Needed: 20,000 upper decks a year for a cheap camera quadcopter. The battery rides on top; camera, video transmitter and a radio receiver with built-in aerial sit below. Datum: craft centre, x rearward, mm.

- Rests on M2 posts at (−25, ±9) and (39.5, ±9).
- Transmitter hangs on M2 screws at (−19, ±10) and (1, ±10).
- Two rubber bands loop round the deck, one on each side of x = 1.
- Propellers of radius 38 turn at the deck's own height about (±50.2, ±50.2); keep 2 clear.
- Two upright plates beside the camera: tabs 6.2 × 1.5 at (−34, ±8.75), without play.
- The lens, 9.4 across, tilts up about an axis at x = −35.7, 7.5 below the deck. At 40° its rim stands 0.7 above the deck's underside at x = −38; it should stop there.
- The camera's plug lies under x = −31 to −28.
- Two 2.2 battery leads rise behind the tail at x = 40.
- Load: 4.5 N from the battery.

The receiver's aerial must work through this deck, so it is phenolic laminate, which doesn't screen radio. It is 1.5 mm thick and routed.

The propellers shape the outline. The nose corners clear the blades by 3 mm and the rounded tail by 2.5 mm. Between them the deck narrows to 15.6 mm, and two round ears reach out to the rear transmitter screws. The ears also keep the two bands apart.

Three rows of 1.7 mm slots leave 10.5 mm of width at the waist. With the battery's 4.5 N at mid-span between posts 64.5 mm apart, bending is 73 N mm, or 19 MPa, which phenolic bears easily.

A round notch in the nose lets the lens tilt up, and a 1.2 mm scallop cut under its edge stops the rim at 40°. The tab slots, 7 × 1.6 mm with round ends, wedge the tabs' corners. A window lies over the camera's plug, and the tail is notched for the battery leads.

The model, in FreeCAD:

```python
"""Top plate."""

import math
import FreeCAD as App
import Part
from FreeCAD import Vector

PLATE_T = 1.5
M2_CLEAR = 2.1
FRONT_POST, REAR_POST = (-25, 9), (39.5, 9)
POSTS = [(x, side * y) for x, y in (FRONT_POST, REAR_POST) for side in (1, -1)]
NOSE_X, NOTCH_X, NOTCH_R = -41.8, -38.5, 12  # front corners; the round notch that clears the lens
BEVEL_R, BEVEL = 6, 1.2  # scallop under the top plate's notch, where the raised lens stops
SIDE_Y = 8  # inner face of the camera side plates
TAB_X = -34
TAB_SLOT_L, TAB_SLOT_W = 7, 1.6
TOP_OUTLINE = [(NOSE_X, 0, 0), (NOSE_X, 10.1, 1), (-18.3, 13.1, 4), (-10, 8.6, 25), (8, 7.8, 60), (22, 7.8, 50), (43.2, 11.9, 2.3), (40.8, 6.8, 1.5), (37.3, 4, 2), (37.3, 0, 0)]
WINDOW_X, WINDOW_L, WINDOW_W, WINDOW_R = -31.3, 6.2, 10.6, 1.6
SLOT_W, SLOT_Y = 1.7, 4.7
TOP_SLOTS = [(-22, 4, 0), (12, 35, 0), *[(a, b, side * SLOT_Y) for a, b in ((-18.5, 1), (17.5, 35)) for side in (1, -1)]]  # from, to, y
VTX_X, VTX_PITCH, VTX_EAR_R = -9, 20, 2.6  # video transmitter: the 20 x 20 stack pattern
VTX_HOLES = [(VTX_X + i * VTX_PITCH / 2, j * VTX_PITCH / 2) for i in (-1, 1) for j in (1, -1)]
UP = Vector(0, 0, 1)


def rounded(corners):
    """A closed outline with its own radius at each corner."""
    points = [Vector(x, y, 0) for x, y, radius in corners]
    arcs = []
    for i, (x, y, radius) in enumerate(corners):
        point = points[i]
        back = (points[i - 1] - point).normalize()
        ahead = (points[(i + 1) % len(points)] - point).normalize()
        half_angle = back.getAngle(ahead) / 2
        reach = radius / math.tan(half_angle)
        middle = point + (back + ahead).normalize() * (radius / math.sin(half_angle) - radius)
        arcs.append((point + back * reach, middle, point + ahead * reach))
    edges = []
    for i, arc in enumerate(arcs):
        edges.append(Part.Arc(*arc).toShape())
        edges.append(Part.LineSegment(arc[2], arcs[(i + 1) % len(arcs)][0]).toShape())
    return Part.Face(Part.Wire(edges))


def symmetric(half):
    """The outline that a half at +y and its mirror image make."""
    return rounded([c for c in half if c[1] or c[2]] + [(x, -y, r) for x, y, r in reversed(half) if y])


def slot(start, end, y, width):
    """A round-ended slot along x, through the plate."""
    r = width / 2
    a, b = start + r, end - r
    wire = Part.Wire([
        Part.LineSegment(Vector(a, y - r, 0), Vector(b, y - r, 0)).toShape(),
        Part.Arc(Vector(b, y - r, 0), Vector(end, y, 0), Vector(b, y + r, 0)).toShape(),
        Part.LineSegment(Vector(b, y + r, 0), Vector(a, y + r, 0)).toShape(),
        Part.Arc(Vector(a, y + r, 0), Vector(start, y, 0), Vector(a, y - r, 0)).toShape(),
    ])
    return Part.Face(wire).extrude(UP * PLATE_T)


TAB_SLOTS = [(TAB_X, side * (SIDE_Y + PLATE_T / 2)) for side in (1, -1)]

plate = symmetric(TOP_OUTLINE).extrude(UP * PLATE_T)
ears = VTX_HOLES[2:]
plate = plate.multiFuse([Part.makeCylinder(VTX_EAR_R, PLATE_T, Vector(x, y, 0)) for x, y in ears]).removeSplitter()

# upright edges where the ears meet the outline
roots = []
for edge in plate.Edges:
    c = edge.CenterOfMass
    if abs(c.z - PLATE_T / 2) < 0.01 and any(abs(math.dist((c.x, c.y), ear) - VTX_EAR_R) < 0.01 and abs(c.y) < abs(ear[1]) - 1 for ear in ears):
        roots.append(edge)
plate = plate.makeFillet(0.9, roots)

# the half turn keeps the seams of the notch and the bevel outside the plate
notch_at = Vector(NOTCH_X - NOTCH_R, 0, 0)
plate = plate.cut(Part.makeCylinder(NOTCH_R, PLATE_T, notch_at).rotated(notch_at, UP, 180))

cutters = [slot(start, end, y, SLOT_W) for start, end, y in TOP_SLOTS]
cutters += [slot(x - TAB_SLOT_L / 2, x + TAB_SLOT_L / 2, y, TAB_SLOT_W) for x, y in TAB_SLOTS]
window = rounded([(WINDOW_X + i * WINDOW_L / 2, j * WINDOW_W / 2, WINDOW_R) for i, j in ((-1, -1), (1, -1), (1, 1), (-1, 1))])
cutters.append(window.extrude(UP * PLATE_T))
cutters += [Part.makeCylinder(M2_CLEAR / 2, PLATE_T, Vector(x, y, 0)) for x, y in POSTS + VTX_HOLES]
plate = plate.cut(cutters)

bevel_at = Vector(NOTCH_X - BEVEL_R, 0, 0)
plate = plate.cut(Part.makeCone(BEVEL_R + BEVEL, BEVEL_R - 0.1, BEVEL + 0.1, bevel_at).rotated(bevel_at, UP, 180))

result = plate.removeSplitter()
Part.show(result)
```
